- Joins a gripper's two struts to a robot's tool flange. Datum: the flange's face and axis.
- Flange to ISO 9409-1-50-4-M6: face 63 mm across, recess 31.5 mm wide and 6 deep, four M6 threads 10 deep on a 50 mm circle at 45°. A 6 mm dowel on the same circle, at +y, stands 5 mm out.
- Struts: 8 mm thick and 20 wide, standing at x = ±21 mm with their ends at z = 10. Each end has two M4 threads, 8 deep, at y = ±5.5.
- The gripper must come off the robot as one unit, struts attached.
- Gripper and work weigh 7 kg; peak twist is 70 N m.
- Clean indoor air, 100 a year.

Two sets of screws pull in opposite directions here. The struts are fixed from below first; then the adapter, with its struts on, is bolted to the robot from above.

The part is a disc turned from 6061-T6, 63 mm across and 10 mm thick, with a 3 mm pilot for the flange's recess. It is drilled from both sides. The M4 heads sit in 4.5 mm pockets underneath, so the disc still lies flat on the flange; the pockets clear the pilot by about 2 mm. The M6 heads sit 6.5 mm deep in the top, about 2 mm clear of the struts, where a key reaches them.

That leaves 3.5 mm under the M6 heads, and an M6 × 12 screw goes 8.5 mm into the flange. Even in class 8.8, at 9 kN each, four of them hold 4 × 9,000 × 0.15 × 0.025 = 135 N m by friction. The M4 screws, 21.7 mm from the axis, are the weaker joint: in class 8.8, at 4 kN each, they hold only 4 × 4,000 × 0.15 × 0.0217 = 52 N m, short of the 70 N m peak. They must be class 10.9, which at 6 kN each hold 78 N m. The dowel's hole goes right through.

The model, in build123d:

```python
"""Tool adapter."""

import math
from build123d import *

CLEAR = {2.5: 2.9, 3: 3.4, 4: 4.5, 5: 5.5, 6: 6.6, 8: 9, 10: 11}
COUNTERBORE = {2.5: 5.5, 3: 6.5, 4: 8, 5: 9.5, 6: 11, 8: 14, 10: 18}
LEAD_IN = 0.5
PILOT_PLAY = 0.04  # comes off the spigot
ISO_FACE, ISO_PCD, ISO_RECESS, ISO_DOWEL = 63, 50, 31.5, 6  # ISO 9409-1-50-4-M6
ADAPTER_H = 10
STRUT_X = 21
STRUT_SCREW_Y = 5.5


def polar(r, angle):
    return r * math.cos(math.radians(angle)), r * math.sin(math.radians(angle))


def circle_of(pcd, count, start=0):
    return [polar(pcd / 2, start + 360 * k / count) for k in range(count)]


def corners(length, width, x=0, y=0):
    return [(x + i * length / 2, y + j * width / 2) for i in (-1, 1) for j in (-1, 1)]


def chamfered(profile):
    """(diameter, z) corners as (radius, z) points; a third value breaks that corner."""
    points = [Vector(p[0] / 2, p[1]) for p in profile]
    out = []
    for k, (corner, p) in enumerate(zip(profile, points)):
        near = (points[k - 1], points[(k + 1) % len(points)])
        out += [p + (q - p).normalized() * corner[2] for q in near] if len(corner) > 2 else [p]
    return [(p.X, p.Y) for p in out]


def turned(profile, on=Plane.XY, mode=Mode.ADD):
    """Revolves a half section about the normal of a plane."""
    section = Face(Wire.make_polygon([on.from_local_coords((r, 0, z)) for r, z in chamfered(profile)]))
    revolve(section, Axis(on.origin, on.z_dir), mode=mode)


def rods(spots, d, low, high, on=Plane.XY, mode=Mode.ADD):
    with Locations(on.offset((low + high) / 2)), Locations(*spots):
        Cylinder(d / 2, high - low, mode=mode)


def holes(spots, d, low, high, on=Plane.XY):
    rods(spots, d, low, high, on, Mode.SUBTRACT)


ISO_SPOTS = circle_of(ISO_PCD, 4, 45)
ISO_PIN = (0, ISO_PCD / 2)
STRUT_SPOTS = corners(2 * STRUT_X, 2 * STRUT_SCREW_Y)


def adapter_profile():
    pilot = ISO_RECESS - PILOT_PLAY
    return [(16, -3, LEAD_IN), (pilot, -3, LEAD_IN), (pilot, 0), (ISO_FACE, 0, LEAD_IN), (ISO_FACE, ADAPTER_H, LEAD_IN), (16, ADAPTER_H, LEAD_IN)]


with BuildPart() as adapter:
    turned(adapter_profile())
    holes(ISO_SPOTS, CLEAR[6], 0, ADAPTER_H)
    holes(ISO_SPOTS, COUNTERBORE[6], 3.5, ADAPTER_H)
    holes([ISO_PIN], ISO_DOWEL, 0, ADAPTER_H)
    holes(STRUT_SPOTS, CLEAR[4], 0, ADAPTER_H)
    holes(STRUT_SPOTS, COUNTERBORE[4], 0, 4.5)

result = adapter.part
```
